- Closes the left edge of a crane hook's body against knocks and rain, between two plates 80 mm apart.
- Datum: the upper M6 fixing screw; x inward, y up, z from the middle plane. M6 screws come through both plates at (0, 0), (0, -245) and (34, -372).
- The plates' edge stands at x = -15 down to y = -303, then runs in at 25°. Nothing of the cover may stand beyond it.
- A hinged door, 62 mm wide, fills the edge from y = -36 to -193 and must swing freely. It turns about (2, -183), its top outward.
- A lamp lens of 35 × 14 mm shows at y = 61. Its holder is fixed by two M4 screws at y = 45, z = ±32.
- At the top it overlaps a neighbouring sheet, whose upper face lies at y = 77, with an M5 screw at x = 17.
- No working load. 100 a year.

This is a long strip with a few openings, so I fold it from 2 mm S355 sheet, cut by laser, and powder coat it. The strip is 79 mm wide, which leaves 0.5 mm at each plate. Its outer face lies 2 mm behind the plates' edge, so the plates take the knocks.

Two bends follow the body: one turns in over the top to meet the neighbouring sheet, the other follows the 25° taper of the leg.

Six tabs, 18 mm wide, fold in against the plates at the three screw places. Each has a hole for a clinch nut, since 2 mm of sheet is too thin for an M6 thread. Relief slots of 2 mm beside each tab keep the bend from tearing the strip.

The door's opening leaves 1 mm at the sides and top. Below the door it leaves 4 mm, since the door's lower edge dips 2.5 mm as it swings in past the sheet. The lens has 0.2 mm all round.

CAD program (CadQuery, mm):

```python
"""Left cover. The brief's datum, the upper M6 screw, stands at (-245, 59) here; X runs inward, Y up, and Z from the middle plane toward the front."""

import math
import cadquery as cq


def along(point, length, angle):
    return point[0] + length * math.cos(math.radians(angle)), point[1] + length * math.sin(math.radians(angle))


def bearing(start, end):
    return math.degrees(math.atan2(end[1] - start[1], end[0] - start[0]))


CLEARANCE = {4: 4.5, 5: 5.5, 6: 6.6, 8: 9, 10: 11, 16: 17.5}
BODY_T = 125
PLATE_T = 22.5
OUTER = BODY_T / 2
INNER = OUTER - PLATE_T
LEG_TAPER = 25
SHEET, BEND_R = 2, 2
MID_R = BEND_R + SHEET / 2
COVER_HALF, TAB_W, TAB_REACH, RELIEF_W = INNER - 0.5, 18, 12, 2
TAB_ROOT = INNER - BEND_R - SHEET
RELIEF_END = TAB_ROOT - SHEET
COVER_THREAD = 6
CLINCH_HOLE = {5: 6.4, 6: 8.7}
LEFT_SCREWS = [(-245, 59), (-245, -186), (-211, -313)]
COVER_TOP, LAP_X, LAP_HALF, LAP_THREAD = 137, 228, 9, 5
LEFT_X = LEFT_SCREWS[0][0] - TAB_REACH


def edge_line(x, screw, beyond):
    """An edge cover runs along the top, down the edge at x, and in with the leg's taper, beyond its last screw."""
    side = math.copysign(1, x)
    foot = along(screw, TAB_REACH, 90 - side * (90 + LEG_TAPER))
    knee = (x, foot[1] + abs(x - foot[0]) / math.tan(math.radians(LEG_TAPER)))
    return [(side * (LAP_X - LAP_HALF), COVER_TOP), (x, COVER_TOP), knee, along(foot, beyond, -90 - side * LEG_TAPER)]


LEFT_LINE = edge_line(LEFT_X, LEFT_SCREWS[2], TAB_W / 2)
# Each screw with the angle its tabs point at
LEFT_TABS = list(zip(LEFT_SCREWS, (0, 0, LEG_TAPER)))
DOOR_W = 62
DOOR_TOP = 23
DOOR_GAP = 1
DOOR_SILL = -138
SMALL_THREAD = 4
LAMP_PLAY = 0.2
LENS_Y = 120
LENS_SIZE = (35, 14)
LENS_R = 2
LENS_SCREW_Y = 104
LENS_SCREW_PITCH = 64


def rounded(corners):
    """A polygon of (x, y, radius) corners."""
    points = [corner[:2] for corner in corners]
    sketch = cq.Sketch().polygon(points + points[:1])
    for x, y, radius in corners:
        if radius:
            sketch = sketch.reset().vertices(cq.selectors.NearestToPointSelector((x, y, 0))).fillet(radius)
    return sketch.reset()


def folded_section(line):
    """The section of a sheet that follows a middle line."""
    headings = [bearing(a, b) for a, b in zip(line, line[1:])]
    turns = [0, *[(b - a + 180) % 360 - 180 for a, b in zip(headings, headings[1:])], 0]
    faces = [[(*along(point, side * SHEET / 2 / math.cos(math.radians(turn / 2)), heading + turn / 2 + 90), turn and MID_R - side * math.copysign(SHEET / 2, turn))
              for point, heading, turn in zip(line, [headings[0], *headings], turns)] for side in (1, -1)]
    return rounded(faces[0] + faces[1][::-1])


def folded_cover(line, tabs):
    """The web and its tabs."""
    cover = (
        cq.Workplane("XY", origin=(0, 0, -COVER_HALF))
        .placeSketch(folded_section(line))
        .extrude(2 * COVER_HALF)
    )
    tab_section = folded_section([(0, RELIEF_END), (0, INNER - SHEET / 2), (TAB_REACH, INNER - SHEET / 2)])
    for screw, angle in tabs:
        root = (*along(screw, -TAB_REACH, angle), 0)
        toward = cq.Vector(*along((0, 0), 1, angle), 0)
        for side in (1, -1):
            outward = cq.Vector(0, 0, side)
            relief = (
                cq.Workplane(cq.Plane(root, outward, toward))
                .workplane(offset=-SHEET)
                .pushPoints([(INNER, 0)])
                .rect(2 * (INNER - TAB_ROOT), TAB_W + RELIEF_W)
                .extrude(2 * SHEET)
                .pushPoints([(INNER, edge * (TAB_W + RELIEF_W) / 2) for edge in (-1, 1)])
                .slot2D(2 * (INNER - RELIEF_END), RELIEF_W)
                .extrude(2 * SHEET)
            )
            # Across the tab: X toward its screw, Y toward its plate
            tab = (
                cq.Workplane(cq.Plane(root, toward, toward.cross(outward)))
                .workplane(offset=-TAB_W / 2)
                .placeSketch(tab_section)
                .extrude(TAB_W)
            )
            seat = cq.Workplane("XY", origin=(*screw, side * (INNER - SHEET / 2)))
            cover = (
                cover.cut(relief)
                .union(tab)
                .union(seat.cylinder(SHEET, TAB_W / 2))
                .cut(seat.cylinder(2 * SHEET, CLINCH_HOLE[COVER_THREAD] / 2))
            )
    return cover


cover = folded_cover(LEFT_LINE, LEFT_TABS)

lens = (
    cq.Workplane("XY", origin=(LEFT_X, LENS_Y, 0))
    .box(2 * SHEET, LENS_SIZE[1] + 2 * LAMP_PLAY, LENS_SIZE[0] + 2 * LAMP_PLAY)
    .edges("|X")
    .fillet(LENS_R)
)
lens_screws = (
    cq.Workplane("YZ", origin=(LEFT_X - SHEET, 0, 0))
    .pushPoints([(LENS_SCREW_Y, -LENS_SCREW_PITCH / 2), (LENS_SCREW_Y, LENS_SCREW_PITCH / 2)])
    .circle(CLEARANCE[SMALL_THREAD] / 2)
    .extrude(2 * SHEET)
)
door = (
    cq.Workplane("XY", origin=(LEFT_X, (DOOR_TOP + DOOR_GAP + DOOR_SILL) / 2, 0))
    .box(2 * SHEET, DOOR_TOP + DOOR_GAP - DOOR_SILL, DOOR_W + 2 * DOOR_GAP)
    .edges("|X")
    .fillet(2)
)
lap_hole = (
    cq.Workplane("XZ", origin=(-LAP_X, COVER_TOP + SHEET, 0))
    .circle(CLEARANCE[LAP_THREAD] / 2)
    .extrude(2 * SHEET)
)

result = cover.cut(lens).cut(lens_screws).cut(door).cut(lap_hole)
```
